This part joins a landing leg to the flat underside of a spraying drone's hub plate. The datum is the point where the leg's axis meets that underside.

- Leg: tube 20 mm outside, 1 mm wall, leaning outward 20° from vertical. Its upper end lies 18 mm from the datum along the axis. An M3 cross-hole, fore and aft, lies 29 mm from the datum.
- Plate: four M4 threads at ±17 mm fore and aft and ±9 mm across. Screws can only be driven from below; their heads are 7 mm across.
- On two legs of each machine an aerial arm clamps round this part, on a 25 mm diameter between 38 and 46 mm down the axis.
- Hard landing: 194 N upward at the foot, 122 mm outboard of the datum.
- Spray mist and daily hosing.
- 1,600 a year.

The leg meets the plate 20° off square, so the part needs a round body on the leg's axis and a slanted top face. I turn it from 6061-T6 bar, then mill the slant, two flats and two ears; no tool has to be paid for.

The bore is 20.1 mm and holds 30 mm of the leg, which stops against a shoulder where the bore narrows to 16 mm. The body is 25 mm outside, as the aerial arm needs.

The ears are 5 mm thick. Under them the head is cut back to 12.8 mm from the middle. The screw heads reach in to 13.5 mm, so they pass with 0.7 mm to spare.

In a hard landing the socket tips about its outer edge, 15 mm from the datum. 194 N × 107 mm then puts about 410 N on each of the two inner screws, which is light for an M4.

The model, in CadQuery:

```python
"""Leg socket."""

import math

import cadquery as cq

LEG_LEAN = 20
LEG_D = 20
SOCKET_D, SOCKET_LONG, SOCKET_FLOOR, SOCKET_BOLT, SOCKET_HOLLOW = 25, 48, 18, 29, 16
SOCKET_HEAD, SOCKET_FLATS, SOCKET_NECK, SOCKET_EAR, SOCKET_STEP = 48, 28, 11, 5, 12.8  # the head is turned, then milled to two ears
SOCKET_SCREWS = [(x, y) for x in (-17, 17) for y in (-9, 9)]


def turned(*points):
    """Half section (radius, z) of a piece that is round about z."""
    return cq.Workplane("XZ").polyline(points).close().revolve(360, (0, 0, 0), (0, 1, 0))


lean = math.radians(LEG_LEAN)
LEVEL = cq.Plane(origin=(0, 0, 0), xDir=(1, 0, 0), normal=(0, math.sin(lean), math.cos(lean)))  # the floor's attitude, seen from a leg


def socket_profile():
    head, boss = SOCKET_HEAD / 2, SOCKET_D / 2
    return [(boss - 0.6, -SOCKET_LONG), (boss, -SOCKET_LONG + 0.6), (boss, -SOCKET_NECK), (head, -SOCKET_NECK), (head, 6)]


bore, hollow, profile = LEG_D / 2 + 0.05, SOCKET_HOLLOW / 2, socket_profile()

above_floor = cq.Workplane(LEVEL).rect(2 * SOCKET_HEAD, 2 * SOCKET_HEAD).extrude(SOCKET_LONG)
under_ears = (
    cq.Workplane(LEVEL)
    .workplane(offset=-SOCKET_EAR)
    .pushPoints([(side * (SOCKET_STEP + SOCKET_D / 2), 0) for side in (-1, 1)])
    .rect(SOCKET_D, SOCKET_HEAD)
    .extrude(-SOCKET_FLOOR)
)
screws = cq.Workplane(LEVEL).pushPoints(SOCKET_SCREWS).circle(2.15).extrude(SOCKET_LONG, both=True)
bolt = cq.Workplane("YZ", origin=(0, 0, -SOCKET_BOLT)).circle(1.55).extrude(SOCKET_HEAD / 2, both=True)

result = (
    turned(*profile, (hollow, profile[-1][1]), (hollow, -SOCKET_FLOOR), (bore, -SOCKET_FLOOR), (bore, -SOCKET_LONG + 0.5),
           (bore + 0.5, -SOCKET_LONG))
    .intersect(cq.Workplane("XY").box(2 * SOCKET_HEAD, SOCKET_FLATS, 3 * SOCKET_LONG))
    .cut(above_floor)
    .cut(under_ears)
    .cut(screws)
    .cut(bolt)
)
```
